This cover closes the left flank of our cleaning robot below and behind the service door. 200 a year; forklift forks and pallets will scuff it.

Measure back from the nose cover's rear edge, and up from the floor. Neighbours:
- Door above: lower edge at 460, rear edge 412 back, corner radius 55. Magnets hold it to upright steel ribs 9 inside the outer face, the front one from 37 to 64 back, and staff must get their fingers under it near the front.
- Lower cover: top edge at 352.
- Rear cover: a slanting edge from 381 back at 356 high to 615 back at 723.
- Upper shell: lower edge at 729.

Keep 4 mm seams, and 6 under the shell. The outer face continues the body: 466 from the centre line at 723 high, leaning out by 25 mm per metre downward, and curving in to 426 at the nose edge at 456 high. The chassis plates end 7 mm inside that face. Tooling money is short.

The cover is large, gently curved and needed 200 times a year, so I form it from ABS sheet over a single tool and rout the outline. An injection tool of this size would not pay. A wall of 4 mm takes scuffs and stays inside the 7 mm to the chassis plates.

The outline follows the seams and becomes an L. A band from 356 to 456 high runs under the door. Behind the door it climbs, leaning back with the rear cover's edge, to 723. Along that edge I measure the 4 mm seam square to the slant, which puts this cover's edge 4.7 mm ahead of the rear cover's on the level. An edge only 2 mm further back at the foot and 0.8 at the top would narrow the seam to 2.3 and 3.3 mm. The inner corner has a 59 mm radius: the door's 55 plus the seam.

That corner also leaves the narrowest place, 43 mm between door and rear cover. It is the part to watch when the panel is handled before fitting.

A half-round notch of 20 mm radius in the upper edge, 90 mm behind the nose cover, lets two fingers in under the door. There it clears the door's front rib by 6 mm. At 62 mm the rib would stand close behind its front half and leave 18 of its 40 mm free, enough for one finger at most. The face carries no screw holes, so any fixing has to go behind it.

The model, in CadQuery:

```python
"""Sill left. x: to the robot's left from its centre line, y: to its rear, z: up from the floor. y = 0 lies 388 behind the nose cover's rear edge."""

import math
import cadquery as cq

WAIST, CROWN, CROWN_Y = 723, 1232, 220
HALF, FRONT, REAR = 466, -623, 663  # the plan at the waist
LEAN, FRONT_LEAN = 0.025, 0.19  # mm a mm of height; the hood's front leans further
FULL_SIDE, FULL_FRONT, FULL_REAR = (4.7, 2.2), (2.6, 3.0), (3.8, 1.9)  # how full the dome's three profiles are
PLAN_FRONT, PLAN_REAR = (2.85, 2.35), (10, 3.7)  # how square the plan is, at the waist and at the crown
WALL = 4
SEAM = 4
NOSE_Y, BELT_LINE = -386, 354
DOOR_Y, DOOR_FOOT, DOOR_R, NOTCH_Y, NOTCH_R = 24, 460, 55, -298, 20  # the notch clears the door's front rib by 6
SILL_SLANT = [(-9, BELT_LINE), (225, WAIST)]


def section(z):
    """Half width, middle and half length of the body's plan at a height."""
    up, lean = max(z - WAIST, 0), LEAN * (z - WAIST)
    h = up / (CROWN - WAIST)
    side, fore, aft = ((1 - h ** p) ** (1 / q) for p, q in (FULL_SIDE, FULL_FRONT, FULL_REAR))
    front = CROWN_Y + (FRONT - CROWN_Y + lean + FRONT_LEAN * up) * fore
    rear = CROWN_Y + (REAR - CROWN_Y - lean) * aft
    return (HALF - lean) * side, (front + rear) / 2, (rear - front) / 2, *(a + (b - a) * h * h for a, b in (PLAN_FRONT, PLAN_REAR))


def fullness(x, y, z):
    """Under 1 inside the skin, over 1 outside."""
    half, middle, long, n_front, n_rear = section(z)
    n = n_front if y < middle else n_rear
    return (abs(x / half) ** n + abs((y - middle) / long) ** n) ** (1 / n)


def outward(p, e=0.005):
    x, y, z = p
    return cq.Vector(
        fullness(x + e, y, z) - fullness(x - e, y, z),
        fullness(x, y + e, z) - fullness(x, y - e, z),
        fullness(x, y, z + 2 * e) * 2 - fullness(x, y, z + e) * 2,
    ).normalized()


def round_skin(angle, z, depth=0):
    """The point at that height and depth under the skin, at an angle round the plan (0 on the left side, -90 in front)."""
    c, s, level = math.cos(math.radians(angle)), math.sin(math.radians(angle)), z
    for _ in range(6 if depth else 1):
        half, middle, long = section(level)[:3]
        r = 1 / fullness(half * c, middle + long * s, level)
        p = (half * r * c, middle + long * r * s, level)
        n = outward(p)
        level = z + depth * n.z
    return cq.Vector(p[0] - n.x * depth, p[1] - n.y * depth, z)


def level_line(start, end, z, depth):
    n = max(6, round((end - start) / 3))
    points = [round_skin(start + (end - start) * k / n, z, depth) for k in range(n + 1)]
    return cq.Edge.makeSpline(points, parameters=list(range(n + 1)))


def between(a, b):
    return cq.Wire.assembleEdges([
        a,
        cq.Edge.makeLine(a.endPoint(), b.endPoint()),
        b,
        cq.Edge.makeLine(b.startPoint(), a.startPoint()),
    ])


def wall(start, end, levels, outer, inner):
    """What lies between two depths under the skin, from one angle to another, lofted through level sections."""
    return cq.Solid.makeLoft([between(level_line(start, end, z, outer), level_line(start, end, z, inner)) for z in levels])


def door_block(gap=0):
    front, rear, foot, r = NOSE_Y + SEAM / 2 - gap, DOOR_Y + gap, DOOR_FOOT - gap, DOOR_R + gap
    return (
        cq.Workplane("YZ")
        .moveTo(front, 760)
        .lineTo(front, foot)
        .lineTo(rear - r, foot)
        .tangentArcPoint((r, r))
        .lineTo(rear, 760)
        .close()
        .extrude(2 * HALF)
    )


def sill_block():
    (y0, z0), (y1, z1) = SILL_SLANT
    foot, top = y0 + SEAM / 2, y1 + SEAM / 2 + (y1 - y0) * 30 / (z1 - z0)  # the rear cover's edge, at z0 + SEAM / 2 and at z1 + 30
    slope = (top - foot) / (z1 + 30 - z0 - SEAM / 2)
    gap = SEAM * math.hypot(1, slope)  # on the level, for a full seam square to that edge
    notch = cq.Workplane("YZ").center(NOTCH_Y, DOOR_FOOT - SEAM).circle(NOTCH_R).extrude(2 * HALF)
    return (
        cq.Workplane("YZ")
        .polyline([
            (NOSE_Y + SEAM / 2, z0 - 30),
            (foot - gap - slope * (30 + SEAM / 2), z0 - 30),
            (top - gap, z1 + 30),
            (NOSE_Y + SEAM / 2, z1 + 30),
        ])
        .close()
        .extrude(2 * HALF)
        .cut(door_block(SEAM))
        .cut(notch)
    )


blank = wall(-40, 24, (BELT_LINE + SEAM / 2, WAIST), 0, WALL)
result = cq.Workplane(obj=blank).intersect(sill_block())
```
